Please design the upright that holds one side of our wrapping robot's folding mast. Two stand on the steel deck, one each side; we need 600 a year.

Measure from the deck's top, directly below the mast's pivot.
- Pivot: an 18 mm bush, 437 up.
- Lock bolt: M12, 58 aft and 407 up.
- Mast: its side is 1.6 mm from your inner face, with a shim between.
- Stop block: 20 × 20, on your inner face, from 24 to 44 ahead and 393 to 413 up. The front of the upright mast bears on its rear face.
- Outer face: a brace stands 44 aft, up to 230 high. A cover stay 30 high needs a seat from 75 to 119 aft, centred 270 up.
- Inner face: another stay needs a seat from 28 ahead to the front edge, about 355 up.

With the carriage raised, each upright takes 275 Nm aft about the pivot. It works indoors.

The mast's moment lies in the plane of the upright, so a flat plate carries it well. I laser-cut it from 7.94 mm S235 and weld it to the deck; it needs no bend.

The moment presses the mast's front against the stop block, whose middle is 34 mm below the pivot. The block and its weld so take 275 / 0.034 = 8.1 kN, and the pivot takes as much. On the 18 mm bush that is 8,100 / (18 × 7.94) = 57 MPa of bearing pressure. The lock bolt has 0.75 mm of play all round, so I don't count on it here; it keeps the mast from folding forward. At the deck the plate is 165 mm wide and bends at only 275,000 / 36,000 = 7.6 MPa.

The front edge stands 46 mm ahead of the pivot, 2 mm beyond the stop block, which leaves a step for its weld. The rear edge is 119 mm aft, so the cover stay has its full seat. The pivot hole is 18.2 mm for the bush and the lock hole 13.5 mm. An 8 × 26 mm slot is cut near the top.

The part in FreeCAD (millimetres):

```python
"""Mast cheek. y points forward and z up; the origin is at floor level, 265 below the deck's top and 16 ahead of the pivot."""

import math
import FreeCAD as App
import Part
from FreeCAD import Vector

T8 = 7.94
CLEAR = {3: 3.4, 4: 4.5, 5: 5.5, 6: 6.6, 8: 9, 10: 11, 12: 13.5}


def outline(*corners):
    """A flat face through corners (y, z) or (y, z, radius)."""
    points, ends = [Vector(0, c[0], c[1]) for c in corners], []
    for k, (p, c) in enumerate(zip(points, corners)):
        r = c[2] if len(c) > 2 else 0
        if not r:
            ends.append((p, None, p))
            continue
        a, b = points[k - 1] - p, points[(k + 1) % len(points)] - p
        a.normalize()
        b.normalize()
        half = a.getAngle(b) / 2
        bisector = a + b
        bisector.normalize()
        ends.append((p + a * (r / math.tan(half)), p + bisector * (r / math.sin(half) - r), p + b * (r / math.tan(half))))
    edges = []
    for (start, middle, end), following in zip(ends, ends[1:] + ends[:1]):
        if middle is not None:
            edges.append(Part.Arc(start, middle, end).toShape())
        if (following[0] - end).Length > 1e-6:
            edges.append(Part.LineSegment(end, following[0]).toShape())
    return Part.Face(Part.Wire(edges))


def holes(d, *places):
    return [Part.makeCylinder(d / 2, T8 + 2, Vector(-1, y, z), Vector(1, 0, 0)) for y, z in places]


def slot(length, width, y, z):
    """An upright slot through the cheek, centred on (y, z)."""
    r, h = width / 2, length / 2 - width / 2
    edges = [
        Part.LineSegment(Vector(-1, y + r, z - h), Vector(-1, y + r, z + h)).toShape(),
        Part.Arc(Vector(-1, y + r, z + h), Vector(-1, y, z + h + r), Vector(-1, y - r, z + h)).toShape(),
        Part.LineSegment(Vector(-1, y - r, z + h), Vector(-1, y - r, z - h)).toShape(),
        Part.Arc(Vector(-1, y - r, z - h), Vector(-1, y, z - h - r), Vector(-1, y + r, z - h)).toShape(),
    ]
    return Part.Face(Part.Wire(edges)).extrude(Vector(T8 + 2, 0, 0))


DECK_Z = 265
FOLD_Y, FOLD_Z, LOCK_Y, LOCK_Z = -16, 702, -74, 672  # the mast's pivot and its lock bolts
CHEEK_REAR = -135
CHEEK_FRONT = 28

cheek = outline((CHEEK_REAR, DECK_Z), (CHEEK_FRONT + 2, DECK_Z), (CHEEK_FRONT + 2, 718, 10), (CHEEK_REAR, 740, 8)).extrude(Vector(T8, 0, 0))
cutters = holes(18.2, (FOLD_Y, FOLD_Z))
cutters += holes(CLEAR[12], (LOCK_Y, LOCK_Z))
cutters.append(slot(26, 8, -84, 710))
for cutter in cutters:
    cheek = cheek.cut(cutter)

result = cheek
Part.show(result)
```
